A toaster's bun warmer is held up by this spring, which rides on a slide that moves 34 mm vertically and must resist a downward load of about 1.5 N with flat rolls, and up to 3 N with round ones, until the user pushes the lever. It is fastened to a flat seat, 12 mm wide, at y 139 from z 78.5 to 98.5, by two 2.5 mm rivets at z 83.5 and 91, and catches on the lower edge, at z 119.5, of a 13 mm wide window in a steel wall whose outer face is at y 134.5 (slide raised; y from the toaster's centre, z from the worktop). The window ends at z 125.5, behind it there is free room to y 131.5, and below it the spring rubs on the wall; 150,000 are needed each year, for use in warm air.

The catch must let go under a push and work for years, which suits a plain leaf with a V-shaped nose. I stamp it from 0.6 mm stainless 301 spring strip, half-hard, 12 mm wide to match the seat.

The nose has 45° flanks and reaches 1.5 mm past the wall's outer face. With the slide up, its lower flank is 0.2 mm into the window's edge, so it rests there under light preload.

To leave the window the leaf bends back 1.5 mm. Over 26 mm of free length its rate is 3 x 190,000 x 0.216 / 26³ = 7.0 N/mm, giving about 10 N and 370 MPa, which is about half of what half-hard strip yields at. It presses as hard while it rubs on the wall below the window, which adds some 2 N of drag at the lever.

The flank turns only part of that force into holding force: roughly 4 to 6 N, depending on friction. That is above the 3 N for round rolls. Strip of 0.4 mm, 3.4 times less stiff, would hold only 1.5 to 2 N: flat rolls with little or no margin, and 1 to 1.5 N too little for round ones, unless friction in the slide helped, which is too uncertain to count on. The wall is only 0.5 mm thick and gives somewhat under the spring, which takes some of the hold away, so it must be tested with 3 N on the warmer.

I ask the slide's designer for rivets that grip 2.1 mm, 0.2 mm more than 0.4 mm strip would need.

The bends have a 2.4 mm inside radius, four thicknesses, which half-hard strip takes without cracking.

The model, in OpenSCAD:

```openscad
// Detent spring.

$fn = 96;

WEB_Y = 139;
DETENT_Z = 122;
DETENT_EDGE = 2.5;
LEAF_W = 12;
LEAF_T = 0.6;
LEAF_RIVET_Z = [83.5, 91];
END_Y = 134;
END_T = 0.5;

y = WEB_Y - LEAF_T;
nose = END_Y + END_T - DETENT_EDGE - 0.2;

function unit(v) = v / norm(v);

// A bent sheet seen end on, as corners [u, v, radius]. The given corners lie on one face,
// the metal to their left; r is the bends' inside radius.
function section(t, corners, r) =
    let (
        last = len(corners) - 1,
        normals = [
            for (i = [0 : last - 1])
                let (d = unit(corners[i + 1] - corners[i]))
                [-d.y, d.x]
        ],
        pairs = [
            for (i = [0 : last])
                let (
                    p = corners[i],
                    m = normals[max(i - 1, 0)],
                    n = normals[min(i, last - 1)],
                    turn = cross(m, n),
                    bent = abs(turn) > 1e-6,
                    q = p + (m + n) * t / (1 + m * n)
                )
                [
                    [p.x, p.y, bent ? r + (turn > 0 ? t : 0) : 0],
                    [q.x, q.y, bent ? r + (turn < 0 ? t : 0) : 0]
                ]
        ]
    )
    concat(
        [for (i = [0 : last]) pairs[i][0]],
        [for (i = [last : -1 : 0]) pairs[i][1]]
    );

// The points of an arc of the given radius that rounds corner p between a and b.
function bend(a, p, b, radius) =
    let (
        back = unit(a - p),
        ahead = unit(b - p),
        half = acos(back * ahead) / 2,
        centre = p + unit(back + ahead) * radius / sin(half),
        start = p + back * radius / tan(half) - centre,
        from = atan2(start.y, start.x),
        sweep = (180 - 2 * half) * sign(cross(ahead, back)),
        steps = max(2, ceil($fn * abs(sweep) / 360))
    )
    [
        for (i = [0 : steps])
            let (angle = from + sweep * i / steps)
            centre + radius * [cos(angle), sin(angle)]
    ];

// A closed shape within corners [u, v, radius].
module outline(corners) {
    count = len(corners);
    points = [for (c = corners) [c.x, c.y]];
    polygon([
        for (i = [0 : count - 1])
            let (radius = corners[i][2])
            each radius == 0
                ? [points[i]]
                : bend(points[i - 1], points[i], points[(i + 1) % count], radius)
    ]);
}

// its nose presses on the lower edge of a window, and so keeps the bun warmer up
profile = section(
    LEAF_T,
    [
        [nose + 4, DETENT_Z + 4],
        [nose, DETENT_Z],
        [nose + 4, DETENT_Z - 4],
        [y, LEAF_RIVET_Z[1] + 5],
        [y, LEAF_RIVET_Z[0] - 5]
    ],
    r = 4 * LEAF_T
);

module leaf() {
    rotate([90, 0, 90])
        linear_extrude(height = LEAF_W, center = true)
            outline(profile);
}

module holes() {
    for (z = LEAF_RIVET_Z)
        translate([0, WEB_Y, z])
            rotate([90, 0, 0])
                cylinder(h = 100, d = 2.6, center = true);
}

difference() {
    leaf();
    holes();
}
```
